Design the driven side of a camera's folding neck, 20 a year. A servo horn at the first axis swings it 60° with up to 4.1 N m, and a second horn 120 mm along carries the tilting camera; each horn is 20.5 mm across with four M2 threads on a 16 mm circle, at 45° to the link. With the horns' faces as datum, a passive link runs parallel 99 mm away and must be tied to this one by two 2.9 mm tapping screws, 74.5 and 83.5 mm from the first axis. Between the links the turret fills 57 mm about the first axis, and the camera arm 27 mm about the second. Two leads cross there and need tying; paint mist is about.

The two links must rise as one, or the camera twists. So this link has its cross-bridge built on, and printing in PA12 makes both as one piece.

The bridge is 18 × 10 mm in section and 99 mm long. It lies 70 to 88 mm from the first axis, 13 mm clear of the turret and 5 mm clear of the camera arm. Two pilot holes in its end take the passive link's screws. Three slots through it hold cable ties for the leads.

The link is 9 mm thick and 26 mm high between its round ends. At the servo's peak, 4,100/(9 × 26²/6) gives about 4 MPa, low for PA12, so it is strong enough. Its stiffness depends on the modulus, about 1,700 MPa: the same peak, 34 N at the second axis, bends the link by 34 × 120³/(3 × 1,700 × 9 × 26³/12), about 0.9 mm.

At both axes a 24 mm pocket, 3 mm deep, sinks the M2 heads. It leaves 6 mm under them, and a cap can close it against mist.

CAD program (build123d, mm):

```python
"""Drive link."""

import math
from collections import namedtuple
from functools import cache
from types import SimpleNamespace as Sizes
from build123d import *

PITCH = {2: 0.4, 2.5: 0.45, 3: 0.5, 4: 0.7, 5: 0.8, 6: 1.0, 8: 1.25}
CLEAR = {2: 2.4, 2.5: 2.9, 3: 3.4, 4: 4.5, 5: 5.5, 6: 6.6, 8: 9.0}
TURRET = Sizes(r=62, high=61, round=22, cheek=48, hinge=(5, 35))
NECK = 120
LINK_R = 17
LINK_T = 9
BRIDGE = (70, 88)
SERVO = Sizes(wide=28.5, long=46.5, high=34, nose=11.25, horn_r=10.25, horn=2, pcd=16, screws=[(-11, -8), (11, -8), (-11, -32), (11, -32)])
Drilled = namedtuple("Drilled", "at along d depth thread through sink ream", defaults=(0, False, 0, False))
UP = (0, 0, 1)
DOWN = (0, 0, -1)


def polar(r, angle, z=0.0):
    return (r * math.cos(math.radians(angle)), r * math.sin(math.radians(angle)), z)


def bolt_circle(pcd, count, z=0.0, first=0.0):
    return [polar(pcd / 2, first + 360 * k / count, z) for k in range(count)]


def way(frame, v=UP):
    return [round(c, 6) for c in (frame * Pos(*v)).position - frame.position]


def through(at, along, d, depth):
    return Drilled(at, along, d, depth, through=True)


def tapped(at, along, size, depth, right_through=False):
    return Drilled(at, along, size, depth, thread=size, through=right_through)


def core(hole):
    """Diameter and full depth of the drill for a hole."""
    if hole.thread:
        return round(hole.d - PITCH[hole.d], 2), hole.depth + 2 * PITCH[hole.d]
    return (round(hole.d - 0.16, 1), hole.depth + 1) if hole.ream else (hole.d, hole.depth)


def outline(points, plane=Plane.XY):
    """A sketch through (u, v) corners; (u, v, radius) is a rounded one."""
    with BuildSketch() as sketch:
        with BuildLine():
            Polyline(*[p[:2] for p in points], close=True)
        make_face()
        for p in points:
            if len(p) > 2:
                fillet(sketch.vertices().sort_by_distance((p[0], p[1], 0))[0], p[2])
    face = sketch.sketch.face()
    return plane * (face if face.normal_at().Z > 0 else -face)


def disc(r, at=(0, 0), plane=Plane.XY):
    with BuildSketch(plane) as sketch:
        with Locations(tuple(at[:2])):
            Circle(r)
    return sketch.sketch


def oblong(w, h, r=0, x=0.0, y=0.0):
    """The corners of a rectangle about (x, y)."""
    return [(x + i * w / 2, y + j * h / 2, *([r] if r else [])) for i, j in ((-1, -1), (1, -1), (1, 1), (-1, 1))]


def turn(profile, frame=Location(), mode=Mode.ADD):
    """Revolves (r, z) corners about the z axis of a frame."""
    revolve(frame * outline(profile, Plane.XZ), Axis(frame.position, way(frame)), mode=mode)


def prism(points, low, high, plane=Plane.XY, mode=Mode.ADD):
    extrude(outline(points, plane.offset(low)), high - low, dir=plane.z_dir, mode=mode)


def peg(r, low, high, at=(0, 0), plane=Plane.XY, mode=Mode.ADD):
    extrude(disc(r, at, plane.offset(low)), high - low, dir=plane.z_dir, mode=mode)


def block(x, y, z, mode=Mode.ADD):
    with Locations((sum(x) / 2, sum(y) / 2, sum(z) / 2)):
        Box(abs(x[1] - x[0]), abs(y[1] - y[0]), abs(z[1] - z[0]), mode=mode)


@cache
def hole_form(hole):
    """What a hole takes away, along +z from its mouth."""
    r, (drill_d, deep) = hole.d / 2, core(hole)
    mouth = [(0, 0), (hole.sink / 2, 0), (r, hole.sink / 2 - r)] if hole.sink else [(0, 0), (r, 0)]
    if hole.through:
        end = [(0, hole.depth)]
    else:
        end = [*([(drill_d / 2, hole.depth), (drill_d / 2, deep)] if deep > hole.depth else []), (0, deep + 0.3 * drill_d)]
    with BuildPart() as form:
        turn([*mouth, (r, hole.depth), *end])
    return form.part


def drill(holes):
    add([Plane(tuple(h.at), z_dir=tuple(h.along)).location * hole_form(h._replace(at=0, along=0)) for h in holes], mode=Mode.SUBTRACT)


PILOT = 2.3
HORN_HOLES = [tapped(p, DOWN, 2, 5, True) for p in bolt_circle(SERVO.pcd, 4, SERVO.horn, 45)]
HORN_WALL = 4
BRIDGE_SCREWS = [(BRIDGE[0] + 4.5, 0), (BRIDGE[1] - 4.5, 0)]
LINK_SPAN, BRIDGE_TIES = 2 * TURRET.cheek + SERVO.horn + 1, (-2, -10)


def neck_link(part):
    """The link lies along x; z = 0 is its inner face."""
    with BuildSketch() as sketch:
        with Locations((0, 0), (NECK, 0)):
            Circle(LINK_R)
        with Locations((NECK / 2, 0)):
            Rectangle(NECK, 2 * LINK_R - 8)
    extrude(sketch.sketch, LINK_T, dir=UP)
    chamfer(part.edges().group_by(Axis.Z)[-1], 1.5)
    for x in (0, NECK):
        peg(LINK_R - 5, HORN_WALL + 2, LINK_T, (x, 0), mode=Mode.SUBTRACT)


with BuildPart() as part:
    neck_link(part)
    prism(oblong(BRIDGE[1] - BRIDGE[0], 10, 3, sum(BRIDGE) / 2), -LINK_SPAN, 0)
    for z in sorted({at + side * 4 - TURRET.cheek - SERVO.horn for at in BRIDGE_TIES for side in (-1, 1)}):  # slots for cable ties
        block((sum(BRIDGE) / 2 - 2.5, sum(BRIDGE) / 2 + 2.5), (-6, 6), (z - 1.5, z + 1.5), Mode.SUBTRACT)
    drill([through((x + h.at[0], h.at[1], 0), UP, CLEAR[2], LINK_T) for x in (0, NECK) for h in HORN_HOLES])
    drill([through((*p, -LINK_SPAN), UP, PILOT, 10) for p in BRIDGE_SCREWS])

result = part.part
```
